The lid of an outdoor cable connector must keep water out to IP67, and the user locks it by hand. The gasket sits on a flap that presses straight down without turning.
- Datum: the flap's flat face.
- Flap: a round lip 39 mm in diameter passes through the gasket. Its end is later spread to 40.4 mm over the gasket's face, 5 mm from the datum.
- Housing rim: a flat land from 46.8 to 48.8 mm in diameter, stopping 4.2 mm from the datum when locked. At 6 o'clock a keyway breaks it, and the rim runs round that between radii of 26.2 and 27.8 mm.
- Two lugs pass outside the gasket during assembly, 28.2 mm from the axis.
- Closing force: below 100 N.
- Sun, rain, mud and frost; 20,000 closings.
- 50,000 a year.

EPDM stands sun and weather, and at 40 Shore A it is soft enough for a hand-locked lid. Compression moulding suits the plain ring, with its flash on edges that the rim does not touch.

The stop leaves 4.2 mm for a 5 mm gasket, so the squeeze is 0.8 mm, or 16%. To keep the force down I cut a channel in the back, 5 mm wide and 2 deep, from radius 21.2 to 26.2. Except at the keyway, the rim's land sits over its middle, so the remaining 3 mm of rubber bends into the hollow as well as compressing. I estimate 60 to 95 N, to be tested. The channel's inner corners are rounded by 0.5 mm, against tearing.

The 38 mm bore stretches over the 39 mm lip, which holds the ring until the lip is spread. Its outside is 55 mm as moulded, and the stretch takes it to about 55.8 mm. That covers the rim round the keyway and leaves the passing lugs 0.3 mm a side. Moulded at 55.6 mm, it would stretch to about 56.4 mm and leave them no gap, so they could rub on the rubber.

The model, in OpenSCAD:

```openscad
// Lid gasket. z = 0 is the face toward the rim; the back, at z = GASKET_T, lies on the flap's flat face, the datum.

$fn = 192;

// as moulded: the stretch over the flap's lip adds 0.4, and the lugs pass at 28.2
GASKET_R = 27.5;
GASKET_BORE_R = 19;
GASKET_T = 5;
// hollow behind the rim, the gasket shuts with 60 to 95 N
CHANNEL_R = 21.2;
CHANNEL_W = 5;
CHANNEL_DEPTH = 2;
CHANNEL_FILLET = 0.5;

eps = 0.01;

// Channel section, rounded at the floor and open through the top face
module channel_profile() {
    translate([CHANNEL_R, GASKET_T - CHANNEL_DEPTH])
        offset(r = CHANNEL_FILLET)
            offset(delta = -CHANNEL_FILLET)
                square([CHANNEL_W, CHANNEL_DEPTH + CHANNEL_FILLET + eps]);
}

rotate_extrude()
    difference() {
        translate([GASKET_BORE_R, 0])
            square([GASKET_R - GASKET_BORE_R, GASKET_T]);
        channel_profile();
    }
```
